Please design the link between a suction cup's screwed-in nipple and the stiffening disc in its rubber hub. Depths count down from the nipple's seat, which this link provides.

- Nipple: M10 x 1.25 stem, 10.5 mm long. Its hexagon, 17 mm across flats, must stop on metal.
- Seal: a rubber bead 1 mm wide on a 15.3 mm circle stands 0.35 mm above the seat. It needs firm backing and about 20% squeeze. The hub's top lies at 0.5 mm.
- Disc: 1.5 mm thick, upper face at 4.75 mm. Its eye is 14 mm across six flats, with the corners cut by a 15.5 mm circle. It goes on from below.
- Lower end: no deeper than 10.5 mm, showing in an 11.6 mm opening in the rubber.

The disc pulls down with 140 N, and unscrewing the nipple brings 10 N m. Rubber is moulded round the link afterwards. Yearly need: 4,000.

The disc has to be locked both down and round. A spigot 13.8 mm across six flats takes the torque, and a 16.5 mm collar stops the disc from above. A ring punch upsets the spigot's corners into six lugs, 0.6 mm thick, under the disc. They bear at about 13 MPa under 140 N. S235 is soft enough for this.

The collar's top lies 1.5 mm below the seat. With the bead's 0.35 mm, that makes 1.85 mm of rubber and a squeeze of 19%.

The boss is 13.5 mm across. It passes through the disc's eye and leaves 1.75 mm of wall outside the M10 thread. At the bottom it steps down to an 11.6 mm nose, 1 mm long, so that rubber covers the step.

All diameters come from 17 mm bar by turning and tapping; the flats are milled. The bush is zinc plated and phosphated, and a bonding coat holds the rubber.

The model, in FreeCAD:

```python
"""Bush. Tapped steel bush: six flats key the plate, which lies between the collar and six staked lugs.

FLOOR_Z, HUB_Z and SEAT_Z are heights above the cup's free lip. The model's origin is the middle of the plate, with z up:
the nipple's seat lies at z = 5.5 and the lower end at z = -5.
"""

import math

import FreeCAD as App
import Part
from FreeCAD import Vector

FLOOR_Z = 6.5  # lower end of the bush, 10.5 below the seat
HUB_Z = 16.5  # top of the hub
SEAT_Z = 17  # underside of the hexagon
RECESS_D = 11.6
DISC_T = 1.5
EYE_D = 15.5
EYE_AF = 14  # six flats key it to the bush
BOSS_D = 13.5
COLLAR_D = 16.5  # backs the sealing bead and stops the plate
COLLAR_DROP = 1.5  # below the hexagon's seat
NOSE_LENGTH = 1  # the boss steps down to the recess, and rubber covers its shoulder
BOSS_BLEND = 0.5
BUSH_BREAK = 0.2
SPIGOT_PLAY = 0.2  # in the plate's eye
STAKE_D = 14  # bore of the ring punch, which clears the spigot's flats and upsets its six corners
STAKE_DEPTH = 0.8
LUG_D = 3  # the six lugs together shear at 2 kN
LUG_T = 0.6
LEAD_IN = 0.3  # on the spigot and at both mouths of the thread
STEM_D = 10  # M10 x 1.25, ISO 261
DISC_Z = (FLOOR_Z + HUB_Z) / 2  # middle of the disc, with even rubber above and below: the origin of cup, plate and bush
BOSS_TOP, BOSS_END = SEAT_Z - DISC_Z, FLOOR_Z - DISC_Z
SPIGOT_D, SPIGOT_AF = EYE_D - SPIGOT_PLAY, EYE_AF - SPIGOT_PLAY
SPIGOT_END = -DISC_T / 2 - LUG_T - STAKE_DEPTH


def corner(shape, r, z):
    """The circular edge of a turned shape that has radius r and lies at height z."""
    return next(e for e in shape.Edges if isinstance(e.Curve, Part.Circle)
                and abs(e.Curve.Radius - r) < 1e-4 and abs(e.Curve.Center.z - z) < 1e-4)


staked = True

bore, nose, boss, collar, spigot, half = STEM_D / 2, RECESS_D / 2, BOSS_D / 2, COLLAR_D / 2, SPIGOT_D / 2, DISC_T / 2
step, ledge = BOSS_END + NOSE_LENGTH, BOSS_TOP - COLLAR_DROP

# Nose, lower boss, spigot, collar and the seat for the nipple
points = [(bore, BOSS_END), (nose, BOSS_END), (nose, step), (boss, step), (boss, SPIGOT_END), (spigot, SPIGOT_END),
          (spigot, half), (collar, half), (collar, ledge), (boss, ledge), (boss, BOSS_TOP), (bore, BOSS_TOP)]
section = Part.Face(Part.makePolygon([Vector(r, 0, z) for r, z in points + points[:1]]))
bush = section.revolve(Vector(0, 0, 0), Vector(0, 0, 1), 360)
bush = bush.makeFillet(BOSS_BLEND, [corner(bush, *at) for at in ((nose, step), (boss, ledge))])
bush = bush.makeChamfer(BUSH_BREAK, [corner(bush, *at) for at in ((boss, step), (collar, ledge), (boss, BOSS_TOP))])
bush = bush.makeChamfer(LEAD_IN, [corner(bush, *at) for at in ((bore, BOSS_END), (bore, BOSS_TOP), (spigot, SPIGOT_END))])

# Six flats on the spigot
hex_r = SPIGOT_AF / 2 / math.cos(math.radians(30))
hexagon = Part.makePolygon([Vector(hex_r * math.cos(math.radians(60 * i)), hex_r * math.sin(math.radians(60 * i)), SPIGOT_END)
                            for i in range(6)] + [Vector(hex_r, 0, SPIGOT_END)])
core = Part.Face(hexagon).extrude(Vector(0, 0, half - SPIGOT_END))
flats = Part.makeCylinder(collar, half - SPIGOT_END, Vector(0, 0, SPIGOT_END)).cut(core)
bush = bush.cut(flats).removeSplitter()

# The punch sinks the spigot's corners, and their metal spreads under the plate
if staked:
    base = Vector(0, 0, SPIGOT_END)
    punch = Part.makeCylinder(collar, STAKE_DEPTH, base).cut(Part.makeCylinder(STAKE_D / 2, STAKE_DEPTH, base))
    bush = bush.cut(punch)
    lugs = []
    for i in range(6):
        a = math.radians(60 * i)
        lugs.append(Part.makeCylinder(LUG_D / 2, LUG_T,
                                      Vector(STAKE_D / 2 * math.cos(a), STAKE_D / 2 * math.sin(a), -half - LUG_T)))
    bush = bush.multiFuse(lugs).removeSplitter()

result = bush
Part.show(result)
```
